Inside a robot's hollow forearm a 10 mm cable bundle needs a firm hold just before it branches. Datum is the forearm's axis: X along it, Y left, Z up.

Overhead is a flat seat at Z 38, 44 mm long in X and reaching from Y −26 to 26. Two 4.5 mm holes come through it from outside at Y −10 and 6, both 14 mm from its rear end. The bundle runs along X with its middle at Y 14, Z −4. A bought clip with an M5 screw holds it. The clip's foot lies 7.3 mm beside the bundle's middle, and its screw 12 mm above it.

Everything goes in through a side window 67 mm high, and no hand or spanner can hold a nut in there. Allow 50 N of pull in any direction. 2,000 a year.

The bundle hangs below the seat and to one side, so an angle does it: one leg flat against the seat, the other down beside the bundle at Y 21.3, where the clip's foot belongs.

Nobody can hold a nut inside, so the angle brings its own. Two M4 clinch nuts take the screws from outside, and one M5 takes the clip's. Clinch nuts need soft sheet, so it is 3 mm S235, laser cut, bent to a 3 mm inside radius and zinc plated.

The strip is 17 mm wide. 50 N sideways at the bundle acts 40.5 mm below the upper leg. At the nearer M4 hole, where 11.6 mm of width is left, that is 50 × 40.5 / (11.6 × 3² / 6) = 116 MPa, half of yield.

The downward leg ends at Z −10. The whole angle is 48 mm high and passes the window.

CAD program (CadQuery, mm):

```python
"""J5 cable clamp. X counts from the elbow's axis, which puts the rear end of the seat at X 368."""

import cadquery as cq

SHEET = 3
CLINCH = {4: (5.4, 7.9), 5: (6.4, 8.7)}  # self-clinching nuts: hole, body
J5_CLAMP_SCREWS, FOREARM_CEILING = [(382, -10), (382, 6)], 38
WRIST_TRUNK = 10
FOREARM_CLIP = (382, 14, -4)


def clip_screw(d):
    """How far a cable clip's screw stands beside the bundle."""
    return d / 2 + 7


def clip_rise(d):
    """How far a cable clip holds the middle of the bundle off its seat."""
    return d / 2 + 2.3


leg = FOREARM_CLIP[1] + clip_rise(WRIST_TRUNK)

# A strip bent square, with an inside radius of one thickness
clamp = (
    cq.Workplane("YZ", origin=(373, 0, 0))
    .moveTo(-18, FOREARM_CEILING - SHEET)
    .lineTo(-18, FOREARM_CEILING)
    .lineTo(leg - SHEET, FOREARM_CEILING)
    .tangentArcPoint((2 * SHEET, -2 * SHEET))
    .lineTo(leg + SHEET, -10)
    .lineTo(leg, -10)
    .lineTo(leg, FOREARM_CEILING - 2 * SHEET)
    .tangentArcPoint((-SHEET, SHEET))
    .close()
    .extrude(17)
)

clamp = (
    clamp.faces(">Z")
    .workplane(origin=(0, 0, 0))
    .pushPoints(J5_CLAMP_SCREWS)
    .hole(CLINCH[4][0], SHEET)
)
clamp = (
    clamp.faces(">Y")
    .workplane(origin=(FOREARM_CLIP[0], 0, FOREARM_CLIP[2] + clip_screw(WRIST_TRUNK)))
    .hole(CLINCH[5][0], SHEET)
)

result = clamp
```
